Behind the front lever of a disconnector, a short crank turns the lever's 160° swing into the stroke of a push rod. The crank is the part wanted here.

Measure from the pivot axis, with 0° along the lever and angles counter-clockwise as seen from the lever's side.

- The spindle comes from the lever's side. It has a 15.9 mm shoulder and a 10.9 mm square with its flats along and across the lever and its corners turned to 15 mm diameter.
- The rod's pin stands on the other side, 18 mm out at 84°. Its end that enters the crank is 6.4 mm across.
- The rod's flat eye runs 0.2 mm from the crank and crosses the pivot near one end of the swing.
- On the lever's side a disc spring, 31.5 mm outside, presses round the spindle with 1,650 N. Its outer rim clears the crank by only 0.35 mm.
- A fixed arch surrounds the crank, 30 mm from the axis.
- Rod force with a blade stuck: 2.6 kN square to the crank, from 300 N by hand at the lever's knob, 155 mm from the axis.

Indoors, dry. 3,000 a year, without a die.

Moving parts run close to both faces of this crank, so no fastening may stand proud of either. That rules out nuts and rivet heads: spindle and pin are held by plug welds, finished flush.

The crank is laser-cut from 6 mm S355, which welds well and needs no die. Each part enters 4 mm deep and leaves 2 mm for its weld. The pin's hole is 6.5 mm, sunk to 12.5 mm on the spring's side to make room for the weld metal.

The square hole is 11.1 mm and turned to suit the 84° between lever and pin. The square therefore sets the timing before anything is welded, and it helps the weld carry 2.6 kN × 18 mm = 47 Nm.

The outline tapers from a 28 mm hub to an 18 mm tip. The tip leaves 2.75 mm of metal round the sunk hole and reaches 27 mm from the axis, 3 mm inside the arch.

CAD program (build123d, mm):

```python
"""Handle crank.

The pivot axis is z. The pin lies along +x, so the lever (0° in the brief) points to -84° here.
The rod's side is z = 0; the lever's side, with the spring, is z = 6.
"""

from math import acos, degrees
from build123d import *

LEVER_T = 6
CRANK_HUB = 28
THROW, THROW_ANGLE, THROW_TIP = 18, 84, 18
TENON_D = 6.5
TENON_SINK = 12.5
SQUARE = 11
FIT = 0.1


def arm(length, hub, tip):
    """Outline of a lever that tapers from its hub to a round tip."""
    angle = degrees(acos((hub - tip) / 2 / length))
    end = Vector(length, 0)
    with BuildSketch() as outline:
        with BuildLine():
            back = CenterArc((0, 0), hub / 2, angle, 360 - 2 * angle)
            front = CenterArc(end, tip / 2, -angle, 2 * angle)
            Line(back @ 1, front @ 0)
            Line(front @ 1, back @ 0)
        make_face()
    return outline.sketch


outline = arm(THROW, CRANK_HUB, THROW_TIP)
with BuildPart() as crank:  # under the arch
    with BuildSketch():
        add(outline)
        RectangleRounded(SQUARE + FIT, SQUARE + FIT, 0.5, rotation=-THROW_ANGLE, mode=Mode.SUBTRACT)
    extrude(amount=LEVER_T)
    with Locations((THROW, 0, LEVER_T)):  # sunk for a flush plug weld
        CounterSinkHole(TENON_D / 2, TENON_SINK / 2, counter_sink_angle=90)

result = crank.part
```
